Design the moving top of a cryogenic stage, 300 a year. It travels ±1.5 along x. Sizes are in mm from the stage's centre at mid travel, 0.5 above the base's 16-square walls.

- Load, 0.5 N: M1.6 screws on an 11.5 square, 1.8 deep at most. A 1.2 screwdriver must pass through.
- Zirconia bar, 15 long, 2.96 wide: bonded, centre y −2.65, top at z 0.5.
- Ball rail, 2.6 high: back at y 3.4, top at z −1.1. It takes 10 N towards −y at z −2.4.
- Drive clamp: bonded at z 0, x −5.5 to −1.9, squared at y 2.4.
- Cage tabs, 2 wide, at y ±5.2: reach z 0.3 in front, 0.9 behind. They shift ±0.75 and creep ±0.15. The back cage enters from behind.
- Near y 2.5: fixed rib up to x −6.6, plus stop at x 5.6.

1 K to 127 °C, vacuum, 30 T.

Several bonded parts hang from this plate, so it must shrink little and stay square. I mill it from non-magnetic titanium grade 2. Aluminium shrinks about 0.4% down to 4 K against titanium's 0.15%, or 0.04 mm more along the bar's bond.

The plate is 1.5 thick, so a screw 1.8 deep misses the base's walls by 0.2. The threads go through, for venting and the screwdriver.

The bar's groove, 3 wide, leaves 0.02 a side for epoxy. A keel 1 thick and 9 long backs the rail and squares the clamp. Its stress is 10 N × 1.3 / (9 × 1²/6) = 9 MPa. It ends at x 4.1, to meet the stop after 1.5, and at x −4.9, to clear the rib by 0.2. Groove and keel are cut in one set-up.

The cage pockets are 2 + 1.5 + 0.3 = 3.8 long. The back one is open at the edge, so its cage can enter.

The part in CadQuery (millimetres):

```python
"""Carriage. Top plate; z = 0 is its underside."""

import cadquery as cq

SIDE, CORNER_R = 16, 1.5
BASE_H, GAP, PLATE_T, PLATE_CHAMFER = 8.5, 0.5, 1.5, 0.2
PLATE_Z = BASE_H + GAP
HALF = SIDE / 2
TRAVEL = 3
ROOM = 0.2
POCKET_R = 0.8  # inside corners
THREAD_D = 1.6
MOUNT_PITCH = 11.5  # load screws go in 1.8 at most; down to 2.5 they can meet nothing but the titanium wall
BAR_W = 3
BAR_H = 7
BAR_Y, BAR_Z = -2.65, 6
ROW_Y, ROW_GAP, BACK_ROW_Z = 5.2, 1, 6.6
RACE_H = 2.6
RACE_T = 1.3
RACE_IN, RACE_OUT = ROW_Y - ROW_GAP / 2 - RACE_T, ROW_Y + ROW_GAP / 2 + RACE_T
CAGE_CREEP = 0.15
TAB_W = 2
TAB_H = 3.3
NOTCH_L = TAB_W + TRAVEL / 2 + 2 * CAGE_CREEP
FLANGE_T = 2.4
ANCHOR_X = HALF - FLANGE_T
KEEL_L, KEEL_T, KEEL_SHOULDER = 9, 1, 0.5
KEEL_X, KEEL_Y, KEEL_H = ANCHOR_X - TRAVEL / 2 - KEEL_L, RACE_IN - KEEL_T, PLATE_Z - BACK_ROW_Z + RACE_H / 2
POCKET_W, POCKET_STARTS = 5, (-RACE_OUT, RACE_IN + KEEL_SHOULDER)  # for the cages' tabs
FROM_Y = (True, False, False)


def row(count, pitch, middle=0):
    """Evenly spaced places about a middle."""
    return [middle + (i - (count - 1) / 2) * pitch for i in range(count)]


MOUNTS = [(x, y) for x in row(2, MOUNT_PITCH) for y in row(2, MOUNT_PITCH)]
ROWS = [(-ROW_Y, BAR_Z), (ROW_Y, BACK_ROW_Z)]

carriage = (
    cq.Workplane("XY")
    .box(SIDE, SIDE, PLATE_T, centered=(True, True, False))
    .edges("|Z")
    .fillet(CORNER_R)
    .faces(">Z")
    .chamfer(PLATE_CHAMFER)
    .faces(">Z")
    .workplane(origin=(0, 0, 0))
    .pushPoints(MOUNTS)
    .hole(THREAD_D)
    .cut(cq.Workplane("XY", origin=(0, BAR_Y, BAR_Z - PLATE_Z)).box(SIDE, BAR_W, BAR_H))
)

# Keel with a shoulder for the back rail, and pockets for the cages' tabs, the back one open
for width, height in ((KEEL_T, KEEL_H), (KEEL_T + KEEL_SHOULDER, KEEL_H - RACE_H)):
    carriage = carriage.union(
        cq.Workplane("XY", origin=(KEEL_X, KEEL_Y, -height)).box(KEEL_L, width, height, centered=False)
    )
for start, (y, z) in zip(POCKET_STARTS, ROWS):
    carriage = carriage.cut(
        cq.Workplane("XY", origin=(0, start, 0))
        .box(NOTCH_L, POCKET_W, z + TAB_H + ROOM - PLATE_Z, centered=FROM_Y)
        .edges("|Z")
        .fillet(POCKET_R)
    )

result = carriage
```
